Needed: 1,000 forearm bodies a year for a small robot. Each carries a pitching wrist and houses two motors. Datum: wrist centre, x forward, y left, z up.
- Wrist: 68 mm wide, pitches ±120° about y, and sweeps back to x = -60.
- Left: reducer, 54 mm body; its 68 mm flange seats at y = 41, eight M3 on a 61 mm circle.
- Right: bearing sleeve, 34 mm spigot; its 46 mm flange seats at y = -41, four M3 on a 40 mm circle.
- Motors 40 mm square lie across the forearm: one 98 long at x = -141, its plate at y = 41; one 86 long at x = -96, its plate at y = -41. Belts run outside the plates.
- Rear link: flat face at x = -175, M5 threads at y = 24 and -22, z = ±26; 4 mm pins at y = 46.5 and -36. Leads enter between them.
- Two M5 hose elbows leave below.
- Covers close the left side at y = 52, the right at y = -48 and the top at z = 42, with four, three and four M3 screws into this body.
- A circuit board sits on the left prong, two M3 at x = -54, z = ±19; a cable clip under the top cover, one M4 at x = -118, y = -13. A 4 mm gauge pin through the right prong at x = -30, z = 0 sets the wrist's zero.
- Loads: 23 N m at the wrist, 107 N m at the rear joint.

The wrist needs support on both sides, so the front is a fork, 70 mm between prongs for 1 mm of clearance each side. Its crotch lies at x = -62, just behind the wrist's sweep.

Motors and leads need a hollow body that is open at the sides and top. I cast it in A356 in a gravity die with sand cores, then mill it from six sides. Both prongs have 6 mm walls, with the reducer and sleeve seats bored to H7. The left prong is R40 at its tip, round the larger reducer; the right is slimmer, R27.

The rear screws are the awkward point, since the crotch wall stands in line with them. They go in from the front, through 10 mm holes in that wall that pass an 8.5 mm screw head and are plugged afterwards. Bending of 107 N m over 52 mm pulls two of them with about 1 kN each.

The part in CadQuery (millimetres):

```python
"""Forearm fork."""

import math
import cadquery as cq

DRAFT = math.tan(math.radians(2))
STOCK = 1.5  # on machined faces of castings
LEAD = 0.5  # lead-in chamfer
WALL = 7  # large castings
RIM = 5  # 1 more than the land under a side cover's edge
SLIDE = 3  # belt take-up in a motor plate's slots
METRIC = {3: dict(pitch=0.5, core=2.5, clear=3.4), 4: dict(pitch=0.7, core=3.3, clear=4.5), 5: dict(pitch=0.8, core=4.2, clear=5.5)}
J5_GEAR = dict(body=54, flange=68, pcd=61, n=8, m=3)
DOWEL_LENGTH = 8
ORIGIN_PIN = 4  # the gauge pin that sets an axis's origin
MOTOR_100 = dict(side=40)
BELTS = {"J5": dict(driven=24, driver=24, length=354), "J6": dict(driven=24, driver=24, length=264)}  # HTD 3M
BELT_PITCH = 3
J5_TRUNNION = dict(spigot=34, flange=46, pcd=40, n=4, m=3)
NECK_FRONT = -175
NECK_BOLTS = [(24, 26), (-22, 26), (-22, -26), (24, -26)]
NECK_EAR = 6.5  # radius of the metal round each
DRIVER_HOLE = 10  # in the crotch, in line with each
BACK_FACER = (32, 11.5)  # diameter of their seats, which are centred so far nearer the axis
NECK_PINS = [(46.5, 0), (-36, 0)]
FORK_PROFILE = [(0, 0, 40), (-200, 33, 11.5), (-200, -33, 11.5)]
FORK_LAND = 52
SLIM_PROFILE = [(0, 0, 27), (-200, 17, 12), (-200, -17, 12)]  # the right cheek
SLIM_LAND = 48
FORK_ROUND = (56, 36)  # the body's right side: where it would end, and its corners' radius
FORK_FLOOR = 41
FORK_GAP = 35
FORK_WALL = 6
CROTCH = -62
FORK_ROOM = 37  # half height
FORK_SCREWS = [(-166, 29), (-60, 30), (-60, -30), (-166, -29)]
SLIM_SCREWS = [(-169, 0), (-38, 20), (-38, -20)]
TOP_SEAT = 42
TOP_COVER_SIDES = (-24, 46)
TOP_SCREWS = [(-168, 39), (-69, 39), (-69, -17), (-168, -17)]
J5_SLOTS = [(8, 29), (-8, 29), (-8, -29), (8, -29)]  # from the motor
J6_SLOTS = [(42, 15), (42, -15), (31, -15), (31, 15)]
J5_ORIGIN = (-30, 0)  # a pin passes the right prong into the wrist at J5 = 0
TOOL_AIR = [(-146, 14), (-118, 14)]
TOOL_AIR_SEATS = (-35, -43)  # inside, outside
TOOL_BOARD_X = -54
TOOL_BOARD_SCREWS = [(0, 19), (0, -19)]
COUPLING_CLIP = (39, -118, -13)  # its seat under the forearm's top cover: height, x, y


def facing(at, out, x_dir=(1, 0, 0)):
    return cq.Location(cq.Plane(at, x_dir, out))


def left(y, x=0, z=0):
    return facing((x, y, z), (0, 1, 0))


def right(y, x=0, z=0):
    return facing((x, -y, z), (0, -1, 0))


def front(x, y=0, z=0):
    return facing((x, y, z), (1, 0, 0), (0, 1, 0))


def back(x, y=0, z=0):
    return facing((x, y, z), (-1, 0, 0), (0, -1, 0))


def above(z, x=0, y=0):
    return cq.Location((x, y, z))


def below(z, x=0, y=0):
    return facing((x, y, z), (0, 0, -1))


def spots(side, level, points):
    return [side(level, *point) for point in points]


def polar(pcd, n, start=0):
    angles = [math.radians(start + 360 * k / n) for k in range(n)]
    return [(pcd / 2 * math.cos(a), pcd / 2 * math.sin(a)) for a in angles]


def on(place, points):
    return [place * cq.Location((x, y, 0)) for x, y in points]


def oblong(x0, x1, y0, y1, r):
    return [(x1 - r, y1 - r, r), (x0 + r, y1 - r, r), (x0 + r, y0 + r, r), (x1 - r, y0 + r, r)]


def flange_bolts(gear):
    return polar(gear["pcd"], gear["n"], 180 / gear["n"])


def trunnion_bolts(trunnion):
    return polar(trunnion["pcd"], trunnion["n"], 180 / trunnion["n"])


def clear(m):
    return METRIC[m]["clear"]


def pitch_radius(teeth):
    return teeth * BELT_PITCH / (2 * math.pi)


def centres(belt):
    r1, r2 = pitch_radius(belt["driven"]), pitch_radius(belt["driver"])
    straight = belt["length"] - math.pi * (r1 + r2)
    return (straight + math.sqrt(straight ** 2 - 8 * (r1 - r2) ** 2)) / 4


J5_MOTOR = -centres(BELTS["J5"])
J6_MOTOR = -centres(BELTS["J6"])
J5_MOTOR_PLATE = [(17, 17, 5), (10, 29, 6), (-10, 29, 6), (-17, 17, 5), (-17, -17, 5), (-10, -29, 6), (10, -29, 6), (17, -17, 5)]
J6_MOTOR_PLATE = oblong(-21, 49, -21, 21, 4)


def grown(corners, by):
    return [(x, y, r + by) for x, y, r in corners]


FORK_SIDE = oblong(NECK_FRONT, 40, -46, 46, 1)
BOLT_SEATS = [(y * (1 - BACK_FACER[1] / math.hypot(y, z)), z * (1 - BACK_FACER[1] / math.hypot(y, z))) for y, z in NECK_BOLTS]


def arcs(corners):
    """Start, middle and end of the arc at each corner of an outline."""
    normals = [math.atan2(b[1] - a[1], b[0] - a[0]) - math.acos((a[2] - b[2]) / math.dist(a[:2], b[:2])) for a, b in zip(corners, [*corners[1:], corners[0]])]
    found = []
    for k, (x, y, r) in enumerate(corners):
        start = normals[k - 1]
        turn = (normals[k] - start) % math.tau
        found.append([(x + r * math.cos(start + f * turn), y + r * math.sin(start + f * turn)) for f in (0, 0.5, 1)])
    return found


def outline(corners, z, grow=0):
    bends = arcs(grown(corners, grow))
    sketch = cq.Workplane("XY", origin=(0, 0, z)).moveTo(*bends[-1][2])
    for start, middle, end in bends:
        sketch = sketch.lineTo(*start).threePointArc(middle, end)
    return sketch.close()


def placed(tool, places):
    return cq.Workplane("XY").newObject([tool.val().moved(place) for place in places])


def prism(corners, place, z0, z1, grow=0, draft=0):
    """An outline carried from z0 to z1 along a place's axis. It has its size at z = 0 and narrows outward by the draft."""
    if draft:
        ends = [outline(corners, z, grow - draft * z).val() for z in (z0, z1)]
        solid = cq.Workplane(obj=cq.Solid.makeLoft(ends, True))
    else:
        solid = outline(corners, z0, grow).extrude(z1 - z0)
    return placed(solid, [place])


def prisms(outlines, place, z0, z1):
    return cq.Workplane("XY").newObject([prism(corners, place, z0, z1).val() for corners in outlines])


def turned(profile):
    """A half section (diameter, z) turned about z."""
    return cq.Workplane("XZ").polyline([(d / 2, z) for d, z in profile]).close().revolve(360, (0, 0, 0), (0, 1, 0))


def pillars(places, d, z0, z1):
    return placed(cq.Workplane("XY", origin=(0, 0, z0)).circle(d / 2).extrude(z1 - z0), places)


def block(x0, x1=100, y0=-100):
    """All between x0 and x1, to the left of y0."""
    return cq.Workplane("XY", origin=(x0, y0, -100)).box(x1 - x0, 100 - y0, 200, centered=False)


def skim(place):
    """All above this plane is faced off."""
    return pillars([place], 900, 0, 10)


def pocket(place, corners, depth):
    return prism(corners, place, -depth, 1)


def bore(place, steps):
    """Steps from the mouth: (diameter, depth) or (diameter, depth, fit)."""
    profile, top = [(0, 0)], 0
    for d, depth, *fit in steps:
        profile += [(d + 2 * LEAD, top), (d, top - LEAD)] if fit else [(d, top)]
        top = -depth
        profile.append((d, top))
    return placed(turned([*profile, (0, top)]), [place])


def holes(places, d, depth, kind):
    """Kind: drill, ream, sink (flat floor), tap (blind), thread (through) or back (a seat on a wall's far side)."""
    mouth, runout, end = [(d, 0)], [], depth
    if kind == "tap":
        end = depth + 2 * METRIC[d]["pitch"]
        runout = [(METRIC[d]["core"], -depth), (METRIC[d]["core"], -end)]
    elif kind == "ream":
        end = depth + 1
        mouth = [(d + 0.6, 0), (d, -0.3)]
        runout = [(d - 0.2, -depth), (d - 0.2, -end)]
    return placed(turned([(0, 0), *mouth, (d, -depth), *runout, (0, -end)]), places)


FORK_CUTS = {
    "left land": skim(left(FORK_LAND)),
    "J5 reducer seat": bore(left(FORK_LAND), [(J5_GEAR["flange"] + 1, FORK_LAND - FORK_FLOOR), (J5_GEAR["body"], FORK_LAND - FORK_GAP + 1, "H7")]),
    "J5 reducer screws": holes(on(left(FORK_FLOOR), flange_bolts(J5_GEAR)), J5_GEAR["m"], FORK_WALL, "thread"),
    "J5 motor plate seat": pocket(left(FORK_LAND, J5_MOTOR), grown(J5_MOTOR_PLATE, SLIDE / 2), FORK_LAND - FORK_FLOOR),
    "J5 motor plate screws": holes(on(left(FORK_FLOOR, J5_MOTOR), J5_SLOTS), 4, FORK_WALL, "thread"),
    "left cover screws": holes(spots(left, FORK_LAND, FORK_SCREWS), 3, 7, "tap"),
    "tool board screws": holes(on(left(FORK_FLOOR + STOCK, TOOL_BOARD_X), TOOL_BOARD_SCREWS), 3, FORK_WALL + STOCK, "thread"),
    "right land": skim(right(SLIM_LAND)),
    "J5 trunnion seat": bore(right(SLIM_LAND), [(J5_TRUNNION["flange"] + 2, SLIM_LAND - FORK_FLOOR), (J5_TRUNNION["spigot"], SLIM_LAND - FORK_GAP + 1, "H7")]),
    "J5 trunnion screws": holes(on(right(FORK_FLOOR), trunnion_bolts(J5_TRUNNION)), J5_TRUNNION["m"], FORK_WALL, "thread"),
    "origin hole": holes([right(FORK_FLOOR + STOCK, *J5_ORIGIN)], ORIGIN_PIN, FORK_WALL + STOCK, "ream"),
    "J6 motor plate seat": pocket(right(SLIM_LAND, J6_MOTOR), grown(J6_MOTOR_PLATE, SLIDE / 2), SLIM_LAND - FORK_FLOOR),
    "J6 motor plate screws": holes(on(right(FORK_FLOOR, J6_MOTOR), J6_SLOTS[:2]), 4, FORK_WALL, "thread"),
    "J6 motor plate screws in the crotch": holes(on(right(FORK_FLOOR, J6_MOTOR), J6_SLOTS[2:]), 4, 7, "tap"),
    "right cover screws": holes(spots(right, SLIM_LAND, SLIM_SCREWS), 3, 7, "tap"),
    "back": skim(back(NECK_FRONT)),
    "neck screws": holes(spots(back, NECK_FRONT, NECK_BOLTS), clear(5), FORK_WALL + STOCK, "drill"),
    "neck screw seats": holes(spots(back, NECK_FRONT + FORK_WALL, BOLT_SEATS), BACK_FACER[0], 2 * STOCK, "back"),
    "driver holes": holes(spots(front, CROTCH, NECK_BOLTS), DRIVER_HOLE, FORK_WALL, "drill"),
    "neck dowels": holes(spots(back, NECK_FRONT, NECK_PINS), 4, DOWEL_LENGTH / 2 + 0.5, "ream"),
    "top cover seat": pocket(above(TOP_SEAT + 4), oblong(NECK_FRONT - 12, CROTCH + 12, TOP_COVER_SIDES[0] - 12, TOP_COVER_SIDES[1] + 0.5, 9), 4),
    "top cover screws": holes(spots(above, TOP_SEAT, TOP_SCREWS), 3, 6, "tap"),
    "clip seat": holes([above(TOP_SEAT, *COUPLING_CLIP[1:])], 15, TOP_SEAT - COUPLING_CLIP[0], "sink"),
    "clip screw": holes([above(*COUPLING_CLIP)], 4, FORK_WALL, "thread"),
    "air elbow seats": holes(spots(above, TOOL_AIR_SEATS[0] + STOCK, TOOL_AIR), 10, STOCK, "sink"),
    "air port seats": holes(spots(below, TOOL_AIR_SEATS[1] - 2, TOOL_AIR), 12, 2, "sink"),
    "air ports": holes(spots(below, TOOL_AIR_SEATS[1], TOOL_AIR), 5, TOOL_AIR_SEATS[0] - TOOL_AIR_SEATS[1], "thread"),
}


def ears(z0, z1):
    """Metal round the four screws that join neck and fork, run out into the corners."""
    return prisms([[(y, z, NECK_EAR), (y + math.copysign(14, y), z + math.copysign(10, z), 2 * NECK_EAR)] for y, z in NECK_BOLTS], front(NECK_FRONT), z0, z1)


def fork_skin():
    wide, radius = FORK_ROUND
    body = (
        prism(FORK_PROFILE, right(FORK_LAND), -FORK_LAND, wide - FORK_LAND, draft=DRAFT)
        .intersect(block(NECK_FRONT - 5, CROTCH))
        .faces("<Y").edges("not |Z").fillet(radius)
    )
    return (
        body.intersect(block(NECK_FRONT - 10, y0=-SLIM_LAND - STOCK))
        .union(prism(FORK_PROFILE, left(FORK_LAND), -FORK_LAND, STOCK, draft=DRAFT))
        .union(prism(SLIM_PROFILE, right(SLIM_LAND), -SLIM_LAND / 2, STOCK, draft=DRAFT))
        .intersect(block(NECK_FRONT - STOCK))
        .cut(prism(oblong(CROTCH, 60, -FORK_GAP, FORK_GAP, 5), above(0), -60, 60))
    )


def cheek_room(place, profile, land, screws):
    half = MOTOR_100["side"] / 2 + 2
    depth = land - FORK_FLOOR - STOCK
    return (
        prism(profile, place, -depth, STOCK, grow=1 - RIM)
        .union(prism(oblong(J5_MOTOR - half, J6_MOTOR + half, -half, half, 3), place, -20, 0))
        .cut(prisms([[(x, z, 4), (x, z + math.copysign(12, z), 5)] for x, z in screws if z], place, -depth - 1, 5))
    )


def fork_room():
    rear, ahead = NECK_FRONT + FORK_WALL + STOCK, CROTCH - FORK_WALL
    inner = FORK_ROUND[1] - WALL
    bend = inner + WALL - FORK_ROUND[0]
    corners = [(FORK_GAP - 3, 3 - FORK_ROOM, 3), (FORK_GAP - 3, FORK_ROOM - 3, 3)]
    behind_motor = prism(SLIM_PROFILE, right(SLIM_LAND), -20, 0, grow=1 - RIM).intersect(
        prism(oblong(rear - 5, J6_MOTOR + 2, -40, 40, 1), right(SLIM_LAND), -20, 0))
    rounded = prism([*corners, (bend, FORK_ROOM - inner, inner), (bend, inner - FORK_ROOM, inner)], front(0), rear, J6_MOTOR).intersect(
        prism(FORK_SIDE, right(FORK_FLOOR), -90, 0))
    mouth = prism(oblong(-22, 26, -35, 32, 10), front(0), NECK_FRONT - STOCK, rear + 1).cut(ears(-STOCK, 2 * FORK_WALL))
    return (
        cheek_room(left(FORK_LAND), FORK_PROFILE, FORK_LAND, FORK_SCREWS)
        .union(cheek_room(right(SLIM_LAND), SLIM_PROFILE, SLIM_LAND, SLIM_SCREWS))
        .union(prism(oblong(J6_MOTOR - 15, J6_MOTOR + 17, 1 - FORK_ROOM, FORK_ROOM - 1, 5), left(FORK_LAND), -20, 0))  # cable way
        .union(behind_motor)
        .intersect(block(rear))
        .union(rounded)
        .union(prism([*corners, (14 - FORK_GAP, FORK_ROOM - 14, 14), (14 - FORK_GAP, 14 - FORK_ROOM, 14)], front(0), rear, ahead))
        .cut(pillars(spots(above, TOP_SEAT, TOP_SCREWS[2:]), 10, -10, 0))
        .cut(pillars(spots(above, TOOL_AIR_SEATS[0] + STOCK, TOOL_AIR), 15, -5, 0))
        .cut(pillars(spots(right, SLIM_LAND, SLIM_SCREWS[:1]), 8, -14, 5))
        .union(mouth)
        .union(prism(oblong(rear + 6, ahead - 7, TOP_COVER_SIDES[0] + 5, FORK_GAP - 4, 8), above(0), 0, TOP_SEAT + 5))
        .cut(prism([(0, 0, 5), (0, -12, 7)], above(*COUPLING_CLIP), -FORK_WALL, 0))
        .cut(pillars([above(*COUPLING_CLIP)], 10, 0, STOCK))
    )


fork = fork_skin().cut(fork_room())
for tool in FORK_CUTS.values():
    fork = fork.cut(tool)

result = fork
```
